The floor of a grill cleaning robot lies just above a grate of up to 120 °C. Keep that heat from the circuit board and motors above it. One per robot, 50,000 a year.

Origin at the body's centre, on the floor's upper face. The skirt's inside has a 95.9 mm radius. Motors hang 8 mm above the floor. These stand on it, every 120°:
- brush tunnel: beyond x 36.4 and y −13.3
- drive mounts: from x 45, y −13 to 25
- motor saddle: x 55.8 to 77.2, y 49 to 51
- screw tube: 9.8 mm, at (58.5, 66)
- pad boss: 7.4 mm, radius 66, 34°
- board post: 7.2 mm, radius 37, 60°
- cable comb: inside a 10 mm circle at (36, 44)

Once only, a sensor with an 8 mm flange stands at (39, 6). The piece must stay put when the robot is turned over.

A flat floor with many posts suits a soft sheet cut in one stroke: self-adhesive glass-fibre felt, die cut. It stands 120 °C, and the adhesive holds it when the robot is upside down.

It is 4 mm thick. At about 0.04 W/m K that passes 10 W per square metre and kelvin, and it leaves 4 mm of air under the motors.

The outline is a disc of 92 mm radius, with the three tunnels and drive mounts cut away as plain rectangles. Round holes clear the pad bosses, board posts and combs by about 0.6 mm, so the mat drops over them without being worked into place. The sensor's hole is a slot that opens into the nearest drive cut-out, since the strip left between them would be too thin to handle.

The weak spot is the front 10 mm of each motor, where the drive cut-outs leave the floor bare. Open air passes at most about 15 W per square metre and kelvin there. Over 20 x 10 mm, from a floor at 120 °C to a motor at 40 °C, that is 0.0002 x 15 x 80 = 0.24 W, against about 2 W that the motor loses as heat in its own work. The motor can bear that, and the mounts leave no room for a patch worth cutting.

The model, in OpenSCAD:

```openscad
// Insulation. A mat on the floor, under the board and most of each motor. Origin and axes are the brief's.

$fn = 96;

THIRDS = [0, 120, 240];
AXIS_X = 66.5;
BODY_R = 98.6;
ARCH_R = 27.6;
HOOD_T = 2;
ARCH_END_Y = -15.3;
FLANGE_SCREWS = 18.5;
FLANGE_BOSS_W = 5.8;
GEARBOX_D = 20;
CAN_D = 19.8;
CLAMP_Y = 21.5;
SADDLES = [[CLAMP_Y, GEARBOX_D, 2.6], [50, CAN_D, 1.7]];
COMB_AT = [36, 44];
BOSS_D = 6.4;
SHELL_SCREWS = [[88.5, 12.5], [58.5, 66]];
TUBE_D = 9.8;
PAD_HOLES_R = 66;
PAD_HOLES = [18, 34];
BOARD_HOLES_R = 37;
MAT_R = 92;
MAT_T = 4;
MAT_PLAY = 0.6;
SENSOR_AT = [39, 6];
SENSOR_FLANGE_D = 8;

far = 2 * BODY_R;

function polar(radius, angle) = radius * [cos(angle), sin(angle)];

// A rectangle with its upper left corner at the given point.
module corner(at, size) {
    translate(at - [0, size[1]]) square(size);
}

module motor_cutout() {
    corner([AXIS_X - ARCH_R - HOOD_T - 2 * MAT_PLAY, ARCH_END_Y + HOOD_T + MAT_PLAY],
           [far, far]);
    corner([AXIS_X - FLANGE_SCREWS - FLANGE_BOSS_W / 2 - 2 * MAT_PLAY, CLAMP_Y + BOSS_D / 2 + MAT_PLAY],
           [far, CLAMP_Y - ARCH_END_Y + BOSS_D]);
    corner([AXIS_X - CAN_D / 2 - 3 * MAT_PLAY, SADDLES[1][0] + 2],
           [2 * CAN_D, 4]);
    translate(SHELL_SCREWS[1]) circle(TUBE_D);
}

module sensor_slot() {
    translate(SENSOR_AT)
        hull()
            for (x = [0, SENSOR_FLANGE_D])
                translate([x, 0]) circle(d = SENSOR_FLANGE_D + 2 * MAT_PLAY);
}

module post_holes() {
    for (hole = [[polar(PAD_HOLES_R, PAD_HOLES[1]), BOSS_D + 1],
                 [polar(BOARD_HOLES_R, 60), BOSS_D + 0.8],
                 [COMB_AT, 10]])
        translate(hole[0]) circle(hole[1] / 2 + MAT_PLAY);
}

module mat() {
    linear_extrude(MAT_T)
        difference() {
            circle(MAT_R, $fn = 360);
            for (third = THIRDS)
                rotate(third) {
                    motor_cutout();
                    post_holes();
                }
            sensor_slot();
        }
}

mat();
```
